In a simulator's cockpit, a cross member between the two front pillars holds the steering column.

- The pillars are welded aluminium box tubes. Their inner faces are 1,270 mm apart.
- The member's centre lies 558 mm above the cockpit floor.
- The column's mounting plate, also aluminium, is 130 mm wide and leans 22° from upright. It sits 370 mm left of the cockpit's middle and needs a flat seat.
- The steering wheel stands 462 mm behind the member. A driver may pull himself up by it with 500 N.
- The steering motor gives up to 25 N m.
- The cockpit is carried by a motion platform, so each kilogram counts.
- Two a year.

The wheel's lever twists this beam: 500 N × 462 mm = 231 N m. A closed tube resists twist far better than an open section, so it is a 40 x 40 x 3 box in 6061-T6. Its shear stress is 231,000 / (2 × 37² × 3) = 28 MPa.

Bending is milder. With the load 265 mm from the nearer pillar, the moment is 105 N m, or 27 MPa at the corners of the tube, which stands turned by 22°.

A square section also gives the plate its seat: the beam is simply turned by the column's rake, so that one face leans 22°. No wedge or bracket is needed.

It is sawn square to 1,270 mm and welded between the pillars. That closes both ends, so a 5 mm hole at mid-length lets hot air out during welding.

The turned tube is 52 mm across its corners, fore and aft, and the pillars are 50 mm wide. On a plain end two corners would thus meet the pillar's plane 1 mm past its edge, where a fillet weld finds no ledge. So these corners are bevelled by 3 mm at both ends. The tube then meets the pillar 2 mm inside its edge, with 0.9 mm of wall left at the root, and the bevels are filled with weld.

CAD program (build123d, mm):

```python
"""Dash beam, drawn unturned. In the cockpit its +z side, with the vent, faces the driver and 22° upward, and takes the column's plate."""

import math
from build123d import *

CUT = Mode.SUBTRACT
SIDES = (-1, 1)
SQUARE = (40, 40, 3, 0)
A_PILLAR = (50, 50, 4, 0)
A_PILLAR_AT = (-365, 660)
COLUMN_RAKE = 22
END_BEVEL = 3  # on the foremost and the rearmost corner of each end, which would overhang the pillar; filled with weld


def bar(section, length, mitre=0):
    """A flat or a box tube along x, about its middle; a mitre shortens the +y side at both ends."""
    width, height, wall, corner = (*section, 0, 0)[:4]
    with BuildPart() as stock:
        with BuildSketch(Plane.YZ):
            for less, mode in ((0, Mode.ADD), (wall, CUT))[:1 + bool(wall)]:
                if corner > less:
                    RectangleRounded(width - 2 * less, height - 2 * less, corner - less, mode=mode)
                else:
                    Rectangle(width - 2 * less, height - 2 * less, mode=mode)
        extrude(amount=length / 2 + (width if mitre else 0), both=True)
        for s in SIDES if mitre else ():
            split(bisect_by=Plane((s * length / 2, 0, 0), z_dir=(s, math.tan(math.radians(mitre)), 0)), keep=Keep.BOTTOM)
    return stock.part


DASH_BEAM_L = 2 * A_PILLAR_AT[1] - A_PILLAR[0]
section = SQUARE
length = DASH_BEAM_L
rake = math.radians(COLUMN_RAKE)
aft = Vector(0, -math.sin(rake), math.cos(rake))  # the cockpit's, seen from the unturned beam
corner_reach = section[0] / 2 * (math.cos(rake) + math.sin(rake))  # from the beam's middle, fore and aft

with BuildPart() as post:
    add(bar(section, length))
    with Locations((0, 0, section[1] / 2)):
        Hole(2.5, section[2])
    for s in SIDES:
        for way in (aft, -aft):
            split(bisect_by=Plane(Vector(s * length / 2, 0, 0) + way * (corner_reach - END_BEVEL), z_dir=Vector(s, 0, 0) + way), keep=Keep.BOTTOM)

result = post.part
```
